Pressing this button trips a circuit breaker by hand. It must be easy to spot, and a hard push must not damage the trip bar behind it.

Positions in mm: x and y from the button's centre, z from the breaker's mounting plate. The front cover's wall, z 86 to 88, has a 5.7 square opening. The cover behind it has its face at z 80 and a slot there, x −2.8 to −0.3, y ±2.55. Through the slot the button reaches the trip bar's paddle: top at z 61.5, x ±3, y −16 to 1.2, hinged at y −16. The stroke is 3.5.

A return spring, 4 in diameter, stands at x 3.2 from z 74.5 and is 9 long at rest. The button is dropped in before the front cover goes on, and must stay in. Finger force is up to 20 N; 60,000 a year.

The part links a fingertip to a paddle 26.5 mm below the cover's face, and is held by the two covers. It is injection moulded in red, flame-retarded polycarbonate, so the colour needs no paint.

The head is 5.2 mm square, 0.25 mm clear of the opening on each side, and stands 2 mm proud. Under it a flange 7.6 mm wide can't pass the 5.7 mm opening. On one side the flange runs out to x 5.5 to cover the return spring.

The flange's underside rests at z 83.5. After 3.5 mm it lands on the cover behind, which then takes any harder push instead of the trip bar.

A flat stem goes through the slot to the paddle. It tapers by 0.5° a side to about 1.7 x 4.3 mm at its end, where 20 N / 7.4 mm² gives only 2.7 MPa. The head is cored from behind, leaving 2 mm at the top, so the visible face doesn't sink.

CAD program (build123d, mm):

```python
"""Trip button."""

from build123d import *

DRAFT = 0.5
SHOULDER = 80
FACE = 88
BUTTON_W = 5.2
BUTTON_FLANGE = 7.6
BUTTON_STROKE = 3.5
TRIP_BAR = (-31, 60.5)
CUT = Mode.SUBTRACT


def box(x0, x1, y0, y1, r=0):
    return [(x0, y0, r), (x1, y0, r), (x1, y1, r), (x0, y1, r)]


def outline(corners):
    with BuildSketch() as face:
        with BuildLine():
            FilletPolyline(*[c[:2] for c in corners], radius=[sum(c[2:]) for c in corners], close=True)
        make_face()
    return face.sketch


def raised(sketch, z0, z1, taper, mode):
    """Extrudes a sketch from z0 to z1 into the piece being built; it narrows toward z1 by the taper."""
    with BuildPart() as feature:
        extrude(Pos(0, 0, z0) * sketch, z1 - z0, dir=(0, 0, 1))
        if taper:
            draft(feature.faces().filter_by(Plane.XY, reverse=True), Plane((0, 0, z0), z_dir=(0, 0, z1 - z0)), taper)
    add(feature.part, mode=mode)


def prism(corners, z0, z1, mode=Mode.ADD, taper=0):
    raised(outline(corners), z0, z1, taper, mode)


def block(x0, x1, y0, y1, z0, z1, r=0, mode=Mode.ADD, taper=DRAFT):
    prism(box(x0, x1, y0, y1, r), z0, z1, mode, taper)


w, flange, under = BUTTON_W / 2, BUTTON_FLANGE / 2, SHOULDER + BUTTON_STROKE
with BuildPart() as button:
    block(-w, w, -w, w, FACE - 2, FACE + 2, 0.7)
    fillet(button.edges().group_by(Axis.Z)[-1], 0.5)
    block(-flange, flange + 1.7, -flange, flange, under, FACE - 2, taper=0)
    block(-w, -0.5, -2.35, 2.35, under, TRIP_BAR[1] + 1)
    block(-0.4, 1.5, -1.5, 1.5, under, FACE, mode=CUT)

result = button.part
```
